- Carries a sensor's arm on a moving table and lets the sensor be set sideways by at least 12 mm, without tilting.
- Datum: the lower left of the table's four upper M4 threads, seen from the front, with the plate set fully left.
- Table: M4 threads at x 0 and 67, z 0 and 40, 11 mm deep. Two 3 mm dowels at x 0 and 67, z 31, stand out 3 mm.
- Arm: M5 screws at (19.5, -12) and (35.5, 8); 4 mm dowels at (35.5, -12) and (19.5, 8). Its foot lies flat on the front, so nothing may stand proud.
- Neighbour on the left: a fixed-on bracket at x -28.5.
- Worst load: 1,080 N vertical, 102 mm in front of the table, in a crash.
- Sixty a year, moving at 500 mm/s.

Sideways setting with no tilt means slots for the screws and something else for the level. Four slots give 15.5 mm of travel. On the back, two keyways, 3.03 wide and 3.5 deep, ride on the table's dowels. They hold the plate level while the screws are loose, and back up the screws' grip against vertical load.

The width follows: 67 between the threads, 15.5 of travel and about 12 at each end make 106 mm. That stops 1 mm short of the bracket on the left, and the plate only moves away from it. The height is 72.

The crash gives 1,080 x 102 mm = 110 N m. Across screw rows 40 mm apart, that is at most 1.4 kN for each M4.

At 12 mm thick, the plate takes 4.4 mm deep counterbored slots that sink the heads, leaves 7.6 mm under them, and gives the arm's M5 screws up to 12 mm of thread. It is milled from 6061-T6, since it rides on the carriage.

CAD program (build123d, mm):

```python
"""Adapter plate, set fully left. x = 0 is the table's middle, y = 0 the plate's back and z = 0 its lower edge; the front looks to -y.
The brief's datum thread lies at x -33.5, z 22."""

from build123d import *

FRONT = (0, -1, 0)
BACK = (0, 1, 0)
SIDES = (-1, 1)
CLEAR = {2.5: 2.9, 3: 3.4, 4: 4.5, 5: 5.5, 8: 9}  # clearance holes for metric screws, by size
COUNTERBORE = {3: (6, 3.2), 4: (7.5, 4.4), 8: (14, 9)}  # across and deep, for socket heads
REAM_STOCK, REAM_ROOM = 0.2, 0.6
PRESS, SLIP = 0.02, 0.03  # a dowel is tight in one piece and slips into the other


def rectangle(x0, x1, y0, y1, *radius):
    return [(x0, y0, *radius), (x1, y0, *radius), (x1, y1, *radius), (x0, y1, *radius)]


CARRIAGE_Z = 161
TABLE_W = 75
WING_W = 8
WING_X = (TABLE_W - WING_W) / 2
DOWEL_D = 4
WING_ROWS = (19, 59)
WING_DOWEL_Z = 50
WING_DOWEL_D = 3
ADAPTER_X, ADAPTER_Z, ADAPTER_H, ADAPTER_T = (-61, 45), 158, 72, 12
SLOT_TRAVEL, KEYWAY_L, KEYWAY_W, KEYWAY_DEEP = 15.5, 17.5, WING_DOWEL_D + SLIP, 3.5  # the plate shifts sideways, level on two dowels
ADAPTER_SLOTS = [(s * WING_X, CARRIAGE_Z + z - ADAPTER_Z) for s in SIDES for z in WING_ROWS]  # each slot's right end, x and z
ADAPTER_KEYWAYS = [(s * WING_X + 1, CARRIAGE_Z + WING_DOWEL_Z - ADAPTER_Z) for s in SIDES]
ARM_SCREWS, ARM_DOWELS, ARM_DOWEL_IN = [(-14, 10), (2, 30)], [(2, 10), (-14, 30)], 6  # M5 and dowels, x and z
HIGH = (Align.CENTER, Align.CENTER, Align.MAX)


def shape(corners, plane=Plane.XY):
    with BuildSketch(plane) as sketch:
        Polygon(*[c[:2] for c in corners], align=None)
        for x, y, radius in (c for c in corners if len(c) == 3):
            fillet(sketch.vertices().sort_by_distance((x, y, 0))[0], radius)
    return sketch.sketch


def at_y(y, spots):
    return [(x, y, z) for x, z in spots]


def facing(spots, way):
    """Places on a face that looks that way."""
    return [Plane(spot, z_dir=way).location for spot in spots]


def drilled(spots, way, d, depth):
    with Locations(facing(spots, way)):
        Cylinder(d / 2, depth, align=HIGH, mode=Mode.SUBTRACT)


def reamed(spots, way, d, depth):
    """A blind dowel hole; the drill goes on past the reamer."""
    drilled(spots, way, d, depth)
    drilled(spots, way, round(d - REAM_STOCK, 1), depth + REAM_ROOM)


def side_slots(ends, length, width, y):
    """Level slots that run left from their ends."""
    with BuildSketch(Plane.XZ.offset(-y)) as slots:
        with Locations([(x - length / 2, z) for x, z in ends]):
            SlotCenterToCenter(length, width)
    return slots.sketch


with BuildPart() as plate:
    extrude(shape(rectangle(*ADAPTER_X, 0, ADAPTER_H), Plane.XZ), ADAPTER_T)
    extrude(side_slots(ADAPTER_SLOTS, SLOT_TRAVEL, CLEAR[4], 0), ADAPTER_T, mode=Mode.SUBTRACT)
    extrude(side_slots(ADAPTER_SLOTS, SLOT_TRAVEL, COUNTERBORE[4][0], -ADAPTER_T), -COUNTERBORE[4][1], mode=Mode.SUBTRACT)
    extrude(side_slots(ADAPTER_KEYWAYS, KEYWAY_L, KEYWAY_W, 0), KEYWAY_DEEP, mode=Mode.SUBTRACT)
    drilled(at_y(0, ARM_SCREWS), BACK, 5, ADAPTER_T)
    reamed(at_y(-ADAPTER_T, ARM_DOWELS), FRONT, DOWEL_D - PRESS, ARM_DOWEL_IN)

result = plate.part
```
